The access opening of a storage carousel has a sheet-metal door that slides up and down by hand. A guide on each jamb leads it.

Requirements:

- Door: 20 mm thick, moves between 1,000 and 2,128 mm above the floor. Its edge stops 8.5 mm short of the jamb. Small rollers, 10 mm wide, sit within its thickness and run against the guide, toward the jamb.
- Jamb: flat steel, 2 mm, up to 2,108 mm. ST4.8 screws fit at 1,052, 1,552 and 2,052 mm, on the door's centreline. Each jamb may stand up to 3 mm off its place, sideways.
- Boxes pulled out of the machine pass 17.5 mm from the jamb, and must not catch.
- The door should run quietly and without grease, as it hangs over stored goods.
- It is balanced, so side forces are those of a hand.
- 600 guides a year.

Quiet running without grease points to plastic, and a constant section over more than a metre points to an extruded profile. HDPE slides well on painted steel and shrugs off knocks from boxes.

The profile is a U, 30 mm wide and 16 mm deep, so boxes pass it with 1.5 mm to spare where the jamb stands true. A jamb 3 mm too far in puts the lips 1.5 mm into the boxes' way, where a square corner could catch one. The outer corner of each lip therefore has a 3 mm chamfer, so that a box slides off it. The groove is 21 mm wide for the 20 mm door, 0.5 mm of play a side. Its floor is 5 mm thick: enough for a screw head, and it leaves the door's edge 3.5 mm of room while the rollers do the guiding.

Each guide is sawn to 1,100 mm, from just above the counter to 2,102 mm. The raised door's top stands a little above that, but most of its edge stays held.

Three holes, 5.5 mm wide and 50, 550 and 1,050 mm from the lower end, are countersunk to 10.6 mm. The heads must lie flush, because the rollers run right over them. An ST4.8 head measures 9.3 mm across its trimmed rim, but its cone is that of a 10.4 mm head, so in a 9.3 mm countersink it would stand 0.55 mm proud. In this one it lies 0.1 mm below the floor.

Three round holes would hold the guide too fast. HDPE grows by some 0.18 mm per metre and degree, so 15 degrees of warming make it about 1.3 mm longer than the steel between two screws, and it could bow into the way of door and boxes. The upper and lower holes, countersinks included, are therefore slots, 3 mm longer along the guide than they are wide, which gives 1.5 mm of travel each way. Their screws are turned in only until the heads seat, so that the guide can slide under them. The middle hole is round and keeps the guide at its height. Over those 15 degrees the lower end sinks 1.4 mm, of the 2 mm it has above the counter.

The model, in FreeCAD:

```python
"""Door guide. Its back lies on the jamb at x = 0; z = 0 is its lower end, 1,002 mm above the floor."""

import FreeCAD as App
import Part
from FreeCAD import Vector

CLEAR = 5.5
COUNTERSINK = 10.6  # the cone of an ST4.8 head is that of a 10.4 head
DOOR_THICK = 20
DOOR_GUIDE = 30
DOOR_GUIDE_DEEP = 16
DOOR_GUIDE_BACK = 5
DOOR_PLAY = 0.5
DOOR_GUIDE_Z = (1002, 2102)
DOOR_GUIDE_SCREWS = (1052, 1552, 2052)
LIP_CHAMFER = 3  # boxes slide off it
SLOT_TRAVEL = 3  # the upper and lower holes are this much longer than wide


def door_guide_outline():
    half, deep, groove_half = DOOR_GUIDE / 2, DOOR_GUIDE_DEEP, DOOR_THICK / 2 + DOOR_PLAY
    lower_lip = [(deep - LIP_CHAMFER, -half), (deep, LIP_CHAMFER - half), (deep, -groove_half)]
    upper_lip = [(deep, groove_half), (deep, half - LIP_CHAMFER), (deep - LIP_CHAMFER, half)]
    return [(0, -half), *lower_lip, (DOOR_GUIDE_BACK, -groove_half), (DOOR_GUIDE_BACK, groove_half), *upper_lip, (0, half)]


def slot(z):
    r, low_end, high_end = CLEAR / 2, z - SLOT_TRAVEL / 2, z + SLOT_TRAVEL / 2
    wire = Part.Wire([
        Part.LineSegment(Vector(0, r, low_end), Vector(0, r, high_end)).toShape(),
        Part.Arc(Vector(0, r, high_end), Vector(0, 0, high_end + r), Vector(0, -r, high_end)).toShape(),
        Part.LineSegment(Vector(0, -r, high_end), Vector(0, -r, low_end)).toShape(),
        Part.Arc(Vector(0, -r, low_end), Vector(0, 0, low_end - r), Vector(0, r, low_end)).toShape(),
    ])
    return Part.Face(wire).extrude(Vector(DOOR_GUIDE_BACK, 0, 0))


points = [Vector(x, y, 0) for x, y in door_guide_outline()]
outline = Part.Face(Part.makePolygon(points + points[:1]))
guide = outline.extrude(Vector(0, 0, DOOR_GUIDE_Z[1] - DOOR_GUIDE_Z[0]))

low, middle, top = [z - DOOR_GUIDE_Z[0] for z in DOOR_GUIDE_SCREWS]
hole = Part.makeCylinder(CLEAR / 2, DOOR_GUIDE_BACK, Vector(0, 0, middle), Vector(1, 0, 0))
# slots, so that the guide can grow from its middle
guide = guide.cut([hole, slot(low), slot(top)])

# the edges of the holes in the groove's floor
rims = [
    e for e in guide.Edges
    if abs(e.CenterOfMass.x - DOOR_GUIDE_BACK) < 1e-4
    and e.BoundBox.YMin > -DOOR_THICK / 2
    and e.BoundBox.YMax < DOOR_THICK / 2
]
guide = guide.makeChamfer((COUNTERSINK - CLEAR) / 2, rims)

result = guide
Part.show(result)
```
